- Carries the pivot of a hand-worked lever in front of an airplane's firewall.
- Datum: on the firewall's front face, midway between two M5 nuts behind it, one 15 mm above and one 15 mm below.
- The lever swings in an upright fore-and-aft plane. Its near face is 22.5 mm to the left of the datum, and its pivot is level with the datum, 107 mm ahead of the firewall.
- The pivot is a shoulder screw with an M8 thread and a lock nut.
- Loads at the pivot: 230 N fore and aft. Because the push rod works beside the lever, there is also a moment of 14 N m that tries to twist the pivot out of line.
- Engine bay: warm, damp, some oil.
- 100 a year.

An angle does the job: a foot on the firewall, and a leg that reaches forward beside the lever. It is laser-cut from 3 mm S355, bent once and zinc plated.

The foot is 32 × 54 mm, with two 5.5 mm holes. The leg's outer face lies 22 mm from the screws, which leaves 0.5 mm to the lever. The leg is 125 mm long, so 18 mm remains beyond the pivot. Its 8.2 mm hole fits the M8 thread closely.

The moment matters more than the pull. The leg's section, 54 × 3 mm, has a modulus of 81 mm³. The 14 N m gives about 170 MPa. Towards the screws the 230 N adds nearly 5 N m, and across their two holes, where 43 × 3 mm is left, the stress reaches about 290 MPa. S355 yields at 355. In 2 mm sheet the same load would pass 500 MPa, so 3 mm is needed. The full 54 mm width runs the whole length, since the moment hardly falls along the leg.

The model, in CadQuery:

```python
"""Lever bracket. The origin is the datum; z points forward from the firewall, and x to the right."""

import cadquery as cq

SCREW_HOLE = 5.5
LEVER_X = -107
SOCKET_H = 54

FOOT_FIXINGS = [(0, -15), (0, 15)]
BRACKET_T = 3
leg = 18 - LEVER_X
t = BRACKET_T
d = 8.2

result = (
    cq.Workplane("XZ")
    .moveTo(16, 0)
    .lineTo(-16, 0)
    .tangentArcPoint((-2 * t, 2 * t))
    .lineTo(-16 - 2 * t, leg)
    .lineTo(-16 - t, leg)
    .lineTo(-16 - t, 2 * t)
    .tangentArcPoint((t, -t))
    .lineTo(16, t)
    .close()
    .extrude(SOCKET_H / 2, both=True)
    .faces("<Z")
    .workplane(origin=(0, 0, 0))
    .pushPoints(FOOT_FIXINGS)
    .hole(SCREW_HOLE)
    .faces("<X")
    .workplane(origin=(0, 0, -LEVER_X))
    .hole(d)
)
```
